Hollow motor shaft of a robot's shoulder-size joint. Positions in mm from its front end:

- 0–19: gear input, bore 36, driven by a flat and bonded
- 37–42: grease seal, running on 38
- 46–53: ball bearing 40 × 52 × 7, fixed on the shaft both ways
- 65–105: motor rotor, bore 44.1, bonded, fitted from the front
- 111–118: second bearing, 40 × 52 × 7, fitted from the rear
- 132–144: brake hub, bore 38, driven by a flat
- 144–149: encoder ring, bore 36, pressed on

A stationary-looking cable tube, Ø31, runs through the middle, turning 161 times slower.

Speed 3,220 rpm; motor torque up to 9.5 Nm, brake 12 Nm. The space in front of the seal is greased. 600 a year.

Seven parts slide on from two ends, so the diameters must fall toward both. The highest point is a Ø49 collar, which stops the rotor. From there the shaft steps down to 44, 40, 38 and 36 mm at the front, and to 44, 40, 39, 38 and 36 mm at the rear.

The bore is 32 mm, 0.5 mm clear of the cable tube all round. That leaves only 2 mm of wall at the nose, and 1.2 mm under its flat. Even so, 12 Nm gives 12,000 / (2 × 908 × 1.2) = 5.5 MPa of shear. I use 42CrMo4, which can be hardened, turned from hollow bar, with the bearing seats ground to 40.01 mm. The grease seal's lip runs at π × 0.038 × 3,220 / 60 = 6.4 m/s, which would wear a soft land, and turning marks would pump grease past it. So the Ø38 land under the seal must also be nitrided to at least 600 HV and then plunge-ground.

The front bearing sits between the Ø44 shoulder and a snap ring, whose groove is 0.75 mm deep. The rear one has a shoulder on one side only. Both flats are 0.8 mm deep and face the same way.

The part in CadQuery (millimetres):

```python
"""Large rotor shaft. Its front end lies at z = -16, and it runs from there toward -z."""

import cadquery as cq

LEAD_IN = 0.5
SEAT = 0.01

# z is the axis, 0 at the housing's nose and positive toward the output
collar = 8              # lengths along the axis, from the nose inward
spline = 24
race = 29
brim = 4
flange = 8
web = 6
stack = 40
winding = 8
journal = 40            # rotor bearings: bore
shaft_bore = 32
plate = 6
brake = 20

BEARING_W = 7
SHAFT_FLAT = 0.8
SNAP_GROOVE = (1.55, 0.75)
HUB_L = 12
ENCODER_W = 5

z_spline = -collar
z_race = z_spline - spline
z_flange = z_race - race - brim
z_web = z_flange - web
z_lip = z_web + 2                       # rear face of the front bearing
z_seal = z_lip + BEARING_W + 4
z_tip = z_spline - 8                    # the rotor shaft's nose
z_hub = z_race - 3                      # the wave generator's shoulder
z_stack = z_web - 2 - winding
z_case = z_stack - stack - winding - 4
z_bearing = z_case + 6                  # front face of the rear bearing
z_plate = z_case - plate
z_brake = z_plate - brake
z_rotor = z_stack - stack
z_ring = z_brake - 1

# From the nose: wave generator seat, seal land, bearing, rotor seat, collar, bearing, the brake hub's shoulder and seat, encoder seat.
# Diameter, back end, front bevel, back bevel
ends = [
    (journal - 4, z_hub, 0.3, 0),
    (journal - 2, z_seal - 0.5, 0.3, 0),
    (journal + SEAT, z_lip, 0.3, 0),
    (journal + 4, z_rotor, 0.3, 0),
    (journal + 9, z_rotor - 2, 0, 0),
    (journal + 4, z_bearing, 0, 0.2),
    (journal + SEAT, z_bearing - BEARING_W - 1, 0, 0.2),
    (journal - 1, z_ring + HUB_L, 0, 0),
    (journal - 2, z_ring, 0, 0.2),
    (journal - 4, z_ring - ENCODER_W, 0, 0.2),
]

shaft = cq.Workplane("XY")
front = z_tip
for d, back, front_bevel, back_bevel in ends:
    step = cq.Workplane("XY", origin=(0, 0, back)).circle(d / 2).extrude(front - back)
    if front_bevel:
        step = step.faces(">Z").edges().chamfer(front_bevel)
    if back_bevel:
        step = step.faces("<Z").edges().chamfer(back_bevel)
    shaft = shaft.union(step)
    front = back

shaft = shaft.faces(">Z").workplane().hole(shaft_bore)
shaft = shaft.faces(">Z").edges(cq.selectors.RadiusNthSelector(0)).chamfer(LEAD_IN)

# Snap groove in front of the front bearing
wide, deep = SNAP_GROOVE
shaft = shaft.cut(
    cq.Workplane("XY", origin=(0, 0, z_lip + BEARING_W))
    .circle((journal + 1) / 2)
    .circle(journal / 2 - deep)
    .extrude(wide)
)

# Height over the axis, front and back end of the flats that drive the wave generator and the brake's hub
shaft_flats = [
    (journal / 2 - 2 - SHAFT_FLAT, z_tip, z_hub + 0.5),
    (journal / 2 - 1 - SHAFT_FLAT, z_brake - 1.5 + HUB_L, z_brake - 1),
]
for high, front, back in shaft_flats:
    shaft = shaft.cut(
        cq.Workplane("XY", origin=(high, 0, back))
        .box(5, journal, front - back, centered=(False, True, False))
    )

result = shaft
```
